- The right front panel of a short jacket on a robot figure. It hides the shoulder joint.
- Heights are from the floor; widths from the figure's middle.
- It lies on the chest, a PA6 moulding whose surface is supplied as a file; half width about 157 at 772 up, 168 at 832, and 122 at 951.
- The shoulder bar, 25 square, ends 238 out, 890 up.
- The arm's round top, 92 across, is centred 219 out and ends 868 up. The arm is raised into place from below after the panel is on, and may be changed later.
- A back panel meets it along the side, in the plane of the bar.
- It bears no load but knocks and wiping.
- 200 a year.

The panel has to follow the chest and then swell out over the joint, with no load to carry. A thin thermoformed skin does that: ABS, 2.5 mm thick, trimmed by router. ABS also bonds and paints well, so it is glued to the chest, and the side seam can be filled. The glue is polyurethane, and the chest's PA6 needs a primer under it.

The inner face lies 0.2 mm off the chest, for the glue. From there it blends into a rounded shoulder that reaches about 276 mm out and clears the end of the bar.

The shoulder is open below, so the arm can go up or come down with the jacket in place. Over the arm the hem lies about 839 mm up and overlaps the arm's top by some 28 mm, which hides the gap.

Near the side seam the surface flares by up to 1 mm. Without that the panel would run parallel to the pull there, and grip its plug. Rounded corners along the front edge give the jacket's cut.

The part in build123d (millimetres):

```python
"""Bolero right."""

import functools
import math
from build123d import *

SIDES = (1, -1)  # left, right
BOND = 0.2  # glue line under covers
NECK_R = 78
WAIST = (148, 128, 112, 2.4, 0)
NECK = (NECK_R, NECK_R, NECK_R, 2, 0)
TORSO_ROWS = [(690, *WAIST), (702, 148, 128, 114, 2.4, 0), (718, 148, 128, 120, 2.4, 0), (742, 150, 131, 128, 2.5, 0),
              (772, 157, 139, 131, 2.6, 14), (802, 165, 146, 132, 2.7, 42), (832, 169, 146, 132, 2.8, 54), (864, 169, 139, 132, 2.8, 37),
              (898, 168, 123, 131, 2.7, 14), (928, 160, 104, 114, 2.5, 2), (951, 128, 88, 94, 2.2, 0), (964, 85, 79, 80, 2, 0),
              (982, *NECK), (998, *NECK), (1012, *NECK)]
BUST_X, BUST_SPREAD = 72, 66
YOKE_Z, YOKE_W, YOKE_D, YOKE_UP, YOKE_DOWN, YOKE_BLEND, BOLERO_WALL, BOLERO_SEAM = 850, 273, 80, 102, 80, 36, 2.5, 0.15
BOLERO_FRONT = [(300, 1000, 0), (108, 1000, 0), (100, 957, 30), (60, 932, 60), (26, 864, 120), (24, 772, 34), (134, 772, 50), (176, 829, 30), (300, 859, 0)]
BOLERO_BACK_HALF = [(114, 928, 20), (114, 792, 14), (148, 792, 14), (176, 829, 30), (300, 859, 0), (300, 1000, 0), (108, 1000, 0), (100, 957, 30)]
BOLERO_BACK = BOLERO_BACK_HALF + [(-x, z, r) for x, z, r in BOLERO_BACK_HALF[::-1]]


def steps(first, last, count):
    return [first + (last - first) * k / count for k in range(count + 1)]


def between(rows, s):
    """The sizes at s, from 0 at the first row to 1 at the last, on a smooth curve that follows the rows and runs on straight."""
    spans = len(rows) - 1
    k = math.floor(s * spans)
    t = s * spans - k

    def row(i):
        end = min(max(i, 0), spans - 1)
        return [a + (b - a) * (i - end) for a, b in zip(rows[end], rows[end + 1])]

    weights = ((1 - t) ** 3, 3 * t ** 3 - 6 * t * t + 4, -3 * t ** 3 + 3 * t * t + 3 * t + 1, t ** 3)
    return [sum(w * v for w, v in zip(weights, column)) / 6 for column in zip(*map(row, range(k - 1, k + 3)))]


def blend(a, b, reach):
    """The larger of a and b, rounded over where they are within reach of each other."""
    return max(a, b) + reach / 6 * (max(reach - abs(a - b), 0) / reach) ** 3


def trunk_point(rows, s, t):
    """Outside of the torso. s: up the rows; t: round from +X."""
    z, half, front, back, n, bust = between(rows, s)
    depth = back if math.sin(t) > 0 else front
    r = (abs(math.cos(t) / half) ** n + abs(math.sin(t) / depth) ** n) ** (-1 / n)
    x, y = r * math.cos(t), r * math.sin(t)
    if y < 0:
        y -= bust * (y / depth) ** 2 * sum(math.exp(-((x - side * BUST_X) / BUST_SPREAD) ** 2) for side in SIDES)
    return Vector(x, y, z)


torso_point = functools.partial(trunk_point, TORSO_ROWS)


def lifted(point, s, t, lift):
    """So far outside the surface, along its normal."""
    h = 1e-4
    return point(s, t) + (point(s, t + h) - point(s, t - h)).cross(point(s + h, t) - point(s - h, t)).normalized() * lift


def bolero_point(s, t):
    """Inside of the bolero: it lies on the torso, and swells out to the yoke. It flares a little toward its side seam, for draft."""
    on = lifted(torso_point, s, t, BOND)
    ray = on - Vector(0, 0, YOKE_Z)
    u, reach = ray.normalized(), YOKE_W
    for _ in range(4):
        deep = (abs(u.Y) + 10 / reach) / YOKE_D
        high = abs(u.Z) / (YOKE_UP if u.Z > 0 else YOKE_DOWN)
        reach = (abs(u.X / YOKE_W) ** 3.6 + (deep ** 2.4 + high ** 2.4) ** 1.5) ** (-1 / 3.6)
    return on + u * (blend(ray.length, reach, YOKE_BLEND * (0.15 + 0.85 * u.X ** 4)) - ray.length + math.exp(-abs(on.Y) / 20))


def spread(point, count, first, last):
    """Places for sections at even steps along the surface: a loft through uneven ones bulges."""
    fine, run = steps(first, last, 150), [0]
    lines = [[point(s, t) for t in steps(-math.pi / 2, math.pi / 2, 8)] for s in fine]
    for a, b in zip(lines, lines[1:]):
        run.append(run[-1] + sum((q - p).length for p, q in zip(a, b)))
    out = []
    for goal in steps(0, run[-1], count):
        k = min(sum(r <= goal for r in run), len(run) - 1)
        out.append(fine[k - 1] + (fine[k] - fine[k - 1]) * (goal - run[k - 1]) / (run[k] - run[k - 1]))
    return out


def rounded_corners(corners):
    """Where each corner of (u, v, radius) begins and ends, and its radius: negative if the outline turns right."""
    out = []
    for before, (u, v, r), ahead in zip(corners[-1:] + corners[:-1], corners, corners[1:] + corners[:1]):
        at = Vector(u, v)
        a, b = (at - Vector(*before[:2])).normalized(), (Vector(*ahead[:2]) - at).normalized()
        turn = math.atan2(a.cross(b).Z, a.dot(b))
        reach = r * math.tan(abs(turn) / 2)
        out.append((at - a * reach, at + b * reach, math.copysign(r, turn)))
    return out


def rounded_outline(corners):
    """A face through corners of (u, v, radius)."""
    bends = rounded_corners(corners)
    with BuildSketch(mode=Mode.PRIVATE) as outline:
        with BuildLine():
            for (start, end, r), ahead in zip(bends, bends[1:] + bends[:1]):
                if r:
                    RadiusArc(start, end, -r)
                if (ahead[0] - end).length > 1e-6:
                    Line(end, ahead[0])
        make_face()
    face = outline.sketch_local.face()
    return face if face.normal_at().Z > 0 else -face


def bolero_girth(face, s, lift, level):
    """A line over the front (-1) or the back (1) at s, from side seam to side seam; level: in one plane."""
    turns = [face * (t - 0.3 * math.sin(2 * t)) for t in steps(0.001, math.pi - 0.001, 64)]
    spots = [lifted(bolero_point, s, t, lift) for t in turns]
    for k in (0, -1):
        spots[k] = Vector(spots[k].X, face * BOLERO_SEAM / 2, spots[k].Z)
    if level:
        spots = [Vector(p.X, p.Y, torso_point(s, 0).Z) for p in spots]
    return Edge.make_spline(spots, parameters=steps(0, 1, len(spots) - 1))


BOLERO_PLACES = spread(bolero_point, 48, 0.16, 0.95)


@functools.cache
def bolero_panel(face):
    """The raised bolero covers the shoulder joints. Its panels are bonded to the torso and to each other, and the seam is filled before painting;
    the arms are bolted up into its sleeves from below. The mould could not draw it with the torso"""
    sections = []
    for s in BOLERO_PLACES:
        a, b = (bolero_girth(face, s, lift, s in (BOLERO_PLACES[0], BOLERO_PLACES[-1])) for lift in (BOLERO_WALL, 0))
        sections.append(Wire([a, Edge.make_line(a @ 1, b @ 1), b, Edge.make_line(b @ 0, a @ 0)]))
    with BuildPart() as panel:
        add(Solid.make_loft(sections))
        with BuildSketch(Plane.XZ):
            add(rounded_outline(BOLERO_FRONT if face < 0 else BOLERO_BACK))
        extrude(amount=250, both=True, mode=Mode.INTERSECT)
    return panel.part


with BuildPart() as panel:
    add(mirror(bolero_panel(-1), Plane.YZ, mode=Mode.PRIVATE))

result = panel.part
```
